The part joins a robot's bought drive wheel to its gearmotor. Use the face on which the wheel's web seats as datum, outboard positive.

The motor's shaft is 6 mm across and ends at +7 mm. It has a flat 2.5 mm from its axis, from −10 mm outward. The gearbox's fixed bush, 12 mm across, ends at −12 mm and must not be touched. The wheel has a 6 mm web, an 8 mm centre hole, and eight 3.7 mm holes on a 16 mm circle for 6-32 screws. A dish 76 mm across leaves room around the part.

It carries up to 2.2 N·m in both directions, and 25 N of wheel load. Wheels must come off from outside without disturbing the shaft joint. Quantity: 40 a year.

The shaft joint and the wheel joint must be separate, so the hub grips the shaft with a set screw and the wheel is screwed to its face.

It is turned from 6061-T6 bar, 24 mm across and 9.5 mm long, which leaves 2.5 mm to the gearbox's bush. A pilot 7.9 mm across and 2.5 mm high centres the wheel in its 8 mm hole, so the screws need not locate it. The bore is reamed to 6 mm in line with the pilot.

Four tapped holes on the 16 mm circle take the wheel's screws. At stall each carries 2.2/(4 × 0.008) = 69 N. An M4 set-screw hole enters from the side at mid-length and meets the flat. I turn the wheel holes 45° from it, which leaves 1.9 mm of metal between the threads.

The rim and the bore's inner end are chamfered 0.5 mm, and the part is tumbled.

CAD program (CadQuery, mm):

```python
"""Motor hub."""

import cadquery as cq

RING_R = 8
THREAD_D = 3.5
SET_SCREW_D = 4
SHAFT_D = 6
HUB_D, HUB, PILOT_D, PILOT = 24, 9.5, 7.9, 2.5
EDGE = 0.5  # lead-in and broken edge

bore = SHAFT_D

pilot = cq.Workplane("XY").circle(PILOT_D / 2).extrude(PILOT).faces(">Z").edges().chamfer(0.3)
set_screw = cq.Workplane("YZ", origin=(0, 0, -HUB / 2)).circle(SET_SCREW_D / 2).extrude(HUB_D)

result = (
    cq.Workplane("XY")
    .circle(HUB_D / 2)
    .extrude(-HUB)
    .edges("%CIRCLE")
    .chamfer(EDGE)
    .union(pilot)
    .faces(">Z")
    .workplane(origin=(0, 0, 0))
    .hole(bore)
    .faces("<Z")
    .edges(cq.selectors.RadiusNthSelector(0))
    .chamfer(EDGE)
    .faces("<Z")
    .workplane(origin=(0, 0, 0))
    .polarArray(RING_R, 45, 360, 4)
    .hole(THREAD_D)
    .cut(set_screw)
)
```
